This part is the body of a single-use DNA microarray slide and carries the probes on one face. Positions are from one end and one long edge.

- Outline set by chambers and scanners: 76 x 25 x 1 mm.
- At least 25,000 DNA probes, read at 532 and 635 nm with low background. Focus depth is 0.05 mm.
- A barcode label occupies 3.7 to 11.7 mm from the end and 3 to 22 mm across, on the probe face.
- A gasket needs 4 mm of flat, bare surface all round the probes.
- A 22 x 60 mm coverglass, centred on the probes, must clear the label by 3 mm and not overhang.
- Gloved fingers pinch the long edges beside the label while the gasket pulls 1 N.
- Spin drying: 450 g, standing on a long edge.
- Service: 18 hours at 70 °C in salt buffer.
- Cost matters: 50,000 a year.

Low background and a 0.05 mm focus depth point to low-fluorescence borosilicate sheet. It is bought at 1 mm with fire-polished faces, so only the edges need grinding after scribing and breaking. A 0.1 mm bevel round both faces protects gloves and resists chipping.

The probes are printed on a silane film, which binds them to the glass. Their field is 49.5 x 15.5 mm. At 0.16 mm pitch, with 0.12 mm spots, it holds 309 x 97 = 29,973. Each long side keeps 4.65 mm of flat glass for the gasket.

The field starts 21 mm from the label end. A centred coverglass then runs from 15.75 to 75.75 mm, about 4 mm clear of the label and 0.25 mm inside the far end.

The gasket's 1 N pull acts 38 mm from the grip, giving 38 / (25 x 1² / 6) = 9 MPa, which ground glass bears for a short time. Spin drying on edge stresses it less.

The part in CadQuery (millimetres):

```python
"""Substrate. The origin is at the middle of the plain face: the label end is at X = -38, the long edges at Y = -12.5 and 12.5, the probe face at Z = 1."""

import cadquery as cq

SLIDE_L, SLIDE_W = 76, 25
SLIDE_T = 1  # precision sheet as sold, with its fire-polished faces
ARRIS = 0.1  # ground off round both faces, so that the edges neither chip nor cut a glove
FIELD_L, FIELD_W = 49.5, 15.5
FIELD_FROM_END = 21
FIELD_T = 0.001  # a printed coat, no piece: the dried spots, under a micron high, drawn as one even layer
FIELD_X = -SLIDE_L / 2 + FIELD_FROM_END + FIELD_L / 2

substrate = (
    cq.Workplane("XY")
    .rect(SLIDE_L, SLIDE_W)
    .extrude(SLIDE_T)
    .faces("|Z")
    .edges()
    .chamfer(ARRIS)
)

field = (
    cq.Workplane("XY", origin=(FIELD_X, 0, SLIDE_T))
    .rect(FIELD_L, FIELD_W)
    .extrude(FIELD_T)
)

result = substrate.union(field)
```
